This is the housing at the back of a robot's base where the cabinet's cables plug in. Heights are from the floor, widths from the centreline.

The base's flat rear face has M6 threads at ±52 mm, at 45 and 150 mm height. Two M5 threads at ±38 mm, 140 mm up, hold an earth bar that sits inside the housing. A cable opening 80 × 70 mm is centred at 72 mm. A flanged metal gland goes in from inside there: neck 50 mm, flange 62 mm square, four M5 screws on a 48 mm square.

The connector plate closes the rear. It is 200 × 150 mm, centred at 100 mm height, with M5 screws on 184 × 134 mm. Its circuit board, with the plugs on it, stands 29 mm into the housing, and the cable jackets end 24 mm above the housing's floor. Leave at least 45 mm between them for wires to turn. It must be IP54, conduct to earth and take knocks. 1,200 a year, one per robot.

Earth, cable screens and knocks all point to metal. At 1,200 a year a gravity die in A356 pays, while a pressure-die tool would be hard to justify. The box is cast open toward the plate, milled on both faces and powder-coated, with the sealing rim, earth seats and threads left bare.

The rim follows the plate's 200 × 150 mm. The depth is 110 mm. Less the 8 mm floor that leaves 102, and after the board's 29 and the jackets' 24 there are 49 mm for the wires.

The walls are 5 mm, with 2° of draft inside and out so that they stay even. The floor is thicker because the gland's four M5 threads are cut straight through it. Four corner posts, 16 mm across at the rim, take the plate's M5 threads, 14 mm deep. The earth bar's screws pass through 5.5 mm holes in the floor, so they clamp bar, box and base together.

The model, in CadQuery:

```python
"""Connector box."""

import math
import cadquery as cq

DIE_STOCK = 1.5  # machining stock on die castings
DRAFT = 2
DRILL_POINT = 140
PITCH = 0.8  # M5
TAP_DRILL = 4.2
CLEARANCE = {5: 5.5, 6: 6.6}
WINDOW_Z = 72

# The box
WIDTH, HEIGHT, BOX_Z, DEPTH = 200, 150, 100, 110
WALL, FLOOR, CORNER, POST = 5, 8, 10, 8

ENTRY_SCREWS, ENTRY_NECK = 48, 50  # flanged split cable gland

BOX_SCREWS = [(side * x, BOX_Z - z) for x, z in ((52, 45), (52, 150)) for side in (1, -1)]
EARTH_SCREWS = [(side * 76 / 2, BOX_Z - 140) for side in (1, -1)]
GLAND = (0, BOX_Z - WINDOW_Z)
GLAND_SCREWS = [
    (GLAND[0] + i * ENTRY_SCREWS / 2, GLAND[1] + j * ENTRY_SCREWS / 2)
    for i in (1, -1)
    for j in (1, -1)
]

# The connector box as cast. Its back, once milled, lies on z = 0 against the base,
# and z runs toward the plate; y runs down from 100 mm above the ground.
cast_top = DEPTH + DIE_STOCK
rim = cq.Plane(origin=(0, 0, cast_top), xDir=(1, 0, 0), normal=(0, 0, -1))

post = cq.Solid.makeCone(POST + cast_top * math.tan(math.radians(DRAFT)), POST, cast_top)
posts = (
    cq.Workplane("XY")
    .rarray(WIDTH - 2 * POST, HEIGHT - 2 * POST, 2, 2)
    .eachpoint(lambda loc: post.moved(loc), True)
)

room = (
    cq.Workplane(rim)
    .placeSketch(
        cq.Sketch().rect(WIDTH - 2 * WALL, HEIGHT - 2 * WALL).vertices().fillet(CORNER - 3)
    )
    .extrude(cast_top - FLOOR, taper=DRAFT)
    .faces("<Z")
    .edges()
    .fillet(3)
    .cut(posts)
)

form = (
    cq.Workplane(rim)
    .placeSketch(cq.Sketch().rect(WIDTH, HEIGHT).vertices().fillet(CORNER))
    .extrude(DEPTH + 2 * DIE_STOCK, taper=DRAFT)
    .cut(room)
)

# back and rim
box = form.intersect(
    cq.Workplane("XY").box(WIDTH + 30, HEIGHT + 30, DEPTH, centered=(True, True, False))
)

box = (
    box.copyWorkplane(cq.Workplane("XY"))
    # gland hole
    .pushPoints([GLAND])
    .circle((ENTRY_NECK + 0.5) / 2)
    .cutBlind(FLOOR + 1)
    # gland screws
    .pushPoints(GLAND_SCREWS)
    .circle(5 / 2)
    .cutBlind(FLOOR)
    # box screws
    .pushPoints(BOX_SCREWS)
    .circle(CLEARANCE[6] / 2)
    .cutBlind(FLOOR)
    # earth bar screws
    .pushPoints(EARTH_SCREWS)
    .circle(CLEARANCE[5] / 2)
    .cutBlind(FLOOR)
)

# panel screws
core = TAP_DRILL / 2
drilled = 14 + 3 * PITCH  # how deep the full diameter of a tap's drill goes
point = core / math.tan(math.radians(DRILL_POINT / 2))
tap = (
    cq.Workplane("XZ")
    .polyline(
        [(0, 0), (5 / 2, 0), (5 / 2, -14), (core, -14), (core, -drilled), (0, -drilled - point)]
    )
    .close()
    .revolve(360, (0, 0, 0), (0, 1, 0))
    .val()
)
result = (
    box.copyWorkplane(cq.Workplane("XY", origin=(0, 0, DEPTH)))
    .rarray(WIDTH - 2 * POST, HEIGHT - 2 * POST, 2, 2)
    .cutEach(lambda loc: tap.moved(loc), True)
)
```
